Under the power board of each rectifier there is too little air between live metal and the earthed steel case. I need an insulating layer on the case's floor.

The board is 100 mm wide and 228 mm long, starts at the case's rear edge, and hangs 3 mm above the floor. It carries mains and 400 V. Beyond that length, a plug-in edge stands out behind the case, and at the front a tongue 10.5 mm wide runs on for 31.5 mm with only the lamps and the fan's 12 V. Soldered leads stand 1.4 mm out of its underside and screw heads 2.1 mm. Mains needs 2.5 mm of air to earth.

The floor is flat over a width of 102.5 mm between its bends. Notches at its rear corners narrow it to 100.5 mm over the first 7 mm. From mid-width and the rear edge, seven round standoffs of 4.2 mm rise at (−45, 8), (45, 8), (−23, 102), (45, 102), (−46.5, 163.5), (−16, 224.5) and (45, 212). A 6 mm foot under the board comes down at (31, 153). The standoffs are in place before the layer goes in.

Air inside reaches about 63 °C. Two rectifiers per system make 4,000 a year.

The screw heads leave 3 − 2.1 = 0.9 mm of air and the leads 1.6 mm, where mains needs 2.5 mm. Solid insulation has to make up for that. A polycarbonate film 0.25 mm thick does so and still leaves 0.65 mm under the heads. It is flame-retardant and stands 63 °C easily.

The film is die-cut from the roll with a simple rule die and stuck to the floor, so it cannot ride up against the board.

At 102 mm it is 1 mm wider than the board on each side, and it just stays clear of the bends, on which it would lift. At the rear notches it overhangs the floor by 0.75 mm on each side, too little for a film this thick to droop. It runs 1 mm past the board's front edge; the tongue beyond carries no mains and needs no film. At the rear it starts 1 mm inside the case, so its edge cannot stick out of the case.

Holes of 5 mm pass the standoffs and one of 6.8 mm passes the foot. That is 0.4 mm of play all round, enough to lay the film by hand.

The model, in build123d:

```python
"""Floor liner."""

from build123d import *

STANDOFF_D = 4.2
FILM = 0.25
RECT_BOARD_W = 100
RECT_BOARD_L = 228
RECT_STANDOFFS = [(-45, 8), (45, 8), (-23, 102), (45, 102), (-46.5, 163.5), (-16, 224.5), (45, 212)]
RECT_FEET = [(31, 153)]
SOLDER_FOOT_D = 6


def span(middle, size):
    return middle - size / 2, middle + size / 2


def patch(xs, ys, mode=Mode.ADD):
    with Locations((min(xs), min(ys))):
        Rectangle(abs(xs[1] - xs[0]), abs(ys[1] - ys[0]), align=Align.MIN, mode=mode)


def holes(points, d):
    with Locations(*points):
        Circle(d / 2, mode=Mode.SUBTRACT)


areas = [(span(0, RECT_BOARD_W + 2), (1, RECT_BOARD_L + 1))]
drills = [(RECT_STANDOFFS, STANDOFF_D + 0.8), (RECT_FEET, SOLDER_FOOT_D + 0.8)]
t = FILM
r = 1

with BuildPart() as plate:
    with BuildSketch() as outline:
        for xs, ys in areas:
            patch(xs, ys)
        fillet(outline.vertices(), r)
        for points, d in drills:
            holes(points, d)
    extrude(amount=t)

result = plate.part
```
